This block joins a ball nut to the plate it drives, on each of three axes of a desktop engraving router. Measure from the screw's axis and the seat of the nut's flange.

- Nut: body 24 mm across, reaching 22 behind the seat; four M3 screws at ±13.9 across and ±8 up and down. It must find the screw's line before it is tightened.
- Moving plate: 15 above the axis. Its M5 screws come down at ±16, 19 and 31 behind the seat.
- Bed: 15 below the axis. Rail blocks leave 44 across.
- End buffer: a polyurethane tube, 25 outside and 21 long, stands on the nut's rear end and must stick out 5.
- Home magnet, 5 x 2: faces the bed, 7 behind the seat and 17 to the right seen from the flange.

Thrust is 700 N, 1,200 N at peak, both ways. If the motor stalls with the moving plate against its end stop, the nut pulls toward its flange with 1,700 N. Chips are about. We need 1,200 a year.

The nut and its buffer stand in line, so one straight bore can hold both. That makes the housing a plain block, milled and bored from 6061-T6 bar, 42 wide and 38 long: 22 for the nut and 16 of the buffer's 21.

The bore is 24.4, which lets the nut shift 0.2 each way to find its screw. The same bore squeezes the 25 mm tube and keeps it in.

The block reaches 15 up to the plate and 14 down, so it runs 1 mm clear of the bed. That leaves 1.8 mm under the bore and 2.8 over it; the 8.8 mm sides hold the screws.

Thrust acts 15 below the plate. In a stall it tips the block with 1,700 x 15 = 25.5 N m, or 1,060 N on each M5 of one row, 12 mm from the other. The nut then pulls away from its seat, and each M3 takes 425 N. The magnet lies in a blind seat 2 deep, flush with the underside.

The model, in OpenSCAD:

```openscad
// Nut housing. z runs along the screw's axis and y up to the moving plate. z = 0 is the buffer's end of the block; the nut's flange seats at z = 38.

$fn = 96;
eps = 0.01;

SIDES = [-1, 1];
PITCH = [[3, 0.5], [4, 0.7], [5, 0.8], [6, 1], [8, 1.25]];
LEAD_IN = 0.5;  // chamfer at both mouths of the bore
BLOCK_TOP = 30;
SCREW_H = 15;
BALL_NUT_D = 24;
NUT_PCD = 32;
HOUSING_BORE = BALL_NUT_D + 0.4;  // the nut finds the line of its screw before it is tightened
NUT_SCREWS_AT = [for (a = SIDES, b = SIDES) [a * NUT_PCD / 2 * cos(30), b * NUT_PCD / 4]];
HOUSING_W = 42;
HOUSING_L = 38;
HOUSING_UNDER = 14;
HOUSING_BOLT = 16;
HOUSING_ROWS = [7, 19];
MAGNET_D = 5;
MAGNET_T = 2;
MAGNET_SIDE = 17;
MAGNET_ALONG = 31;

// A hole that runs down from the origin.
module hole(d, depth) {
    translate([0, 0, -depth])
        cylinder(d = d, h = depth + eps);
}

// A blind tapped hole; its drill runs three pitches deeper than the thread.
module tapped(m, depth) {
    pitch = lookup(m, PITCH);
    hole(m, depth);
    hole(m - pitch, depth + 3 * pitch);
}

// A bore along z with a lead-in at both mouths.
module bore(d, low, high) {
    r = d / 2;
    rotate_extrude()
        polygon([
            [0, low - eps],
            [r + LEAD_IN + eps, low - eps],
            [r, low + LEAD_IN],
            [r, high - LEAD_IN],
            [r + LEAD_IN + eps, high + eps],
            [0, high + eps]
        ]);
}

module housing_outline() {
    translate([-HOUSING_W / 2, -HOUSING_UNDER])
        square([HOUSING_W, HOUSING_UNDER + BLOCK_TOP - SCREW_H]);
}

module nut_housing() {
    difference() {
        linear_extrude(HOUSING_L)
            housing_outline();

        bore(HOUSING_BORE, 0, HOUSING_L);

        // ball nut
        for (p = NUT_SCREWS_AT)
            translate([p[0], p[1], HOUSING_L])
                tapped(3, 7.5);

        // saddle
        for (z = HOUSING_ROWS, s = SIDES)
            translate([s * HOUSING_BOLT, BLOCK_TOP - SCREW_H, z])
                rotate([-90, 0, 0])
                    tapped(5, 9);

        // magnet
        translate([MAGNET_SIDE, -HOUSING_UNDER, MAGNET_ALONG])
            rotate([90, 0, 0])
                hole(MAGNET_D + 0.1, MAGNET_T);
    }
}

nut_housing();
```
